Please design the frame that holds a laboratory bench's control panel together and closes its opening in the fascia. Datum: panel centre on the fascia's face; x right, y up, z out.

- Fascia: 1.2 mm steel, opening 147×68 mm, M3 threads at 157×50 mm.
- Control board: 144×64×1.6 mm, front face at z −7. Screws 2.2×6.5 mm come from behind at x 5 and 44, y ±26.
- Display: front at z 0, visible area 62×47 mm at x −36.
- Five key stems, 7 mm thick, reach z 3 at (44, 0), (25, ±18) and (63, ±18).
- A film 165×71×0.3 mm, corners R1.5, is stuck on at z 2.7 and hides the fascia screws. Its pads are 20 mm wide at the middle key and 18 mm at the others.
- A clear window, 73.8×58.8×0.3 mm, is stuck on round the display.

Keys take 3 N. Mains wiring lies behind. 10–40 °C; 1,000 a year.

Board, display, film and fascia all meet here, so one moulding sets their distances. I use flame-retardant ABS because mains wiring lies behind it.

- **Plate.** 170×76×3 mm laps the fascia's opening by 11.5 mm at the ends, where the screws are, and by 4 mm above and below. A pocket 0.3 mm deep sets film and window flush, with 0.2 mm of room round the film. The screw holes are countersunk so that the film lies flat over them.
- **Openings.** One is 62×47 mm for the display. The key holes match the pads, 20 and 18 mm.
- **Ribs.** Two ribs behind the plate enter the opening with 0.25 mm of play and centre the panel.
- **Bosses.** Four bosses 7 mm long hold the board at its height. Their pilot holes end 2.2 mm below the pocket, so no screw can reach the film.

Draft is 2° on the rim and 1° on the ribs, and the bosses taper from 5 to 4.8 mm, so these leave the mould freely. The display's opening and the five key holes have 1° as well, because straight walls, 2.7 mm deep, would drag on the mould's cores. They widen towards the back by 0.05 mm a side, so that their front edges keep their size.

CAD program (build123d, mm):

```python
"""Bezel."""

from build123d import *

CLEAR = {2.2: 2.6, 3: 3.4, 4: 4.5, 5: 5.5}
BEZEL = (170, 76, 3)
OVERLAY, OVERLAY_R, FILM = (165, 71), 1.5, 0.3
PANEL_CUT, BEZEL_SCREW_PITCH = (147, 68), (157, 50)
SCREEN_X = -36
SCREEN = (62, 47)
PAD_D = (20, 18, 18, 18, 18)
KEY_X = 44
KEY_PITCH = (38, 36)
KEYS = [(KEY_X + i * KEY_PITCH[0] / 2, j * KEY_PITCH[1] / 2) for i, j in ((0, 0), (-1, 1), (1, 1), (-1, -1), (1, -1))]
BOSS_H = 7
BOSS_D = 5
CONTROL_HOLES = [(x, y) for x in (5, KEY_X) for y in (-26, 26)]
BASE = (Align.CENTER, Align.CENTER, Align.MIN)
HANG = (Align.CENTER, Align.CENTER, Align.MAX)


def grid(pitch_x, pitch_y):
    return [(i * pitch_x / 2, j * pitch_y / 2) for i in (-1, 1) for j in (-1, 1)]


length, width, t = BEZEL
with BuildPart() as bezel:
    with BuildSketch():
        RectangleRounded(length, width, 3)
    extrude(amount=t, taper=2)
    with BuildSketch(Plane.XY.offset(t - FILM)):
        RectangleRounded(*[size + 0.4 for size in OVERLAY], OVERLAY_R)
    extrude(amount=FILM, mode=Mode.SUBTRACT)
    with BuildSketch():  # the openings widen towards the back, to leave the mould's cores
        with Locations((SCREEN_X, 0)):
            Rectangle(*[size + 0.1 for size in SCREEN])
    extrude(amount=t, taper=1, mode=Mode.SUBTRACT)
    for at, d in zip(KEYS, PAD_D):
        with Locations(at):
            Cone(d / 2 + 0.05, d / 2, t - FILM, align=BASE, mode=Mode.SUBTRACT)
    with BuildSketch():  # ribs that centre it in the fascia, and bosses for the board
        with GridLocations(0, PANEL_CUT[1] - 2, 1, 2):
            Rectangle(PANEL_CUT[0] - 0.5, 1.5)
    extrude(amount=-3, taper=1)
    with Locations(*CONTROL_HOLES):
        Cone(BOSS_D / 2 - 0.1, BOSS_D / 2, BOSS_H, align=HANG)
    fillet(bezel.edges(Select.LAST).filter_by(GeomType.CIRCLE).group_by(Axis.Z)[-1], 0.5)
    with Locations(*[(x, y, -BOSS_H) for x, y in CONTROL_HOLES]):
        Cone(0.9, 0.84, BOSS_H + 0.5, align=BASE, mode=Mode.SUBTRACT)
    with Locations(*[(x, y, t - FILM) for x, y in grid(*BEZEL_SCREW_PITCH)]):
        CounterSinkHole(CLEAR[3] / 2, 3.36, t, 90)

result = bezel.part
```
